A vehicle's chassis shifts sideways on its front axle along two chromed 40 mm bars, one above the other, and each bar runs through one of these guides. Two chassis plates, each 12 mm thick with inner faces 76 mm apart, hold the guide in the middle. The axle's side frames, 460 mm apart inside, carry the bar's ends and travel 50 mm to each side of centre. Each guide takes about 18 kN across the bar, in mud and spray, at 10 mm/s. The bearings are wrapped bushes, 40 x 44 x 40, and the wipers are 50 mm in diameter and 7 mm deep. The yearly need is 120.

Long spacing between the bushes keeps the slide from jamming, so the guide takes nearly all the room: at 340 mm it stays 10 mm clear of the side frame at full shift. It's turned from S355 tube, 60 mm outside. The bore is 42 mm, clear of the bar, and each end has a 48 mm seat for the wiper. Boring after welding takes that seat to 50 mm and cuts a 44 mm seat for the bush behind it. With the load 50 mm off centre the nearer bush takes some 12 kN, or 7.5 MPa on 40 x 40 mm. The tube overhangs its plate by 93 mm to that bush's middle: 1.1 kNm on 16,100 mm³ is 70 MPa. Welding will pull the tube, so both guides must be bored parallel once they're in the chassis. Seats turned to their full 44 and 50 mm would leave nothing to bore. So the bush seats start at the bore's 42 mm and the wiper seats at 48 mm, which leaves 1 mm a side to bore out after welding. The bush seats are bored 40 mm deep, measured from the wiper seat's floor. Both seats get their 0.8 mm chamfers then too, since the boring would take away any that were turned before.

CAD program (OpenSCAD, mm):

```openscad
// Guide tube. .

$fn = 96;

GUIDE_D = 60;
GUIDE_L = 340;
WIPER = [50, 7];  // its seat in each end of a guide tube, once bored
TO_BORE = 1;  // left on the seats, a side, to bore out after welding
BORE_D = 42;
CHAMFER = 1;

half = GUIDE_L / 2;
wiper = half - WIPER[1];
seat = WIPER[0] / 2 - TO_BORE;

// The 42 bore runs on through the bush seats: they are bored to 44, 40 deep, after welding, and all seats are chamfered then
end = [
    [GUIDE_D / 2, half - CHAMFER],
    [GUIDE_D / 2 - CHAMFER, half],
    [seat, half],
    [seat, wiper],
    [BORE_D / 2, wiper]
];

rotate_extrude()
    polygon(concat(end, [for (i = [len(end) - 1 : -1 : 0]) [end[i][0], -end[i][1]]]));
```
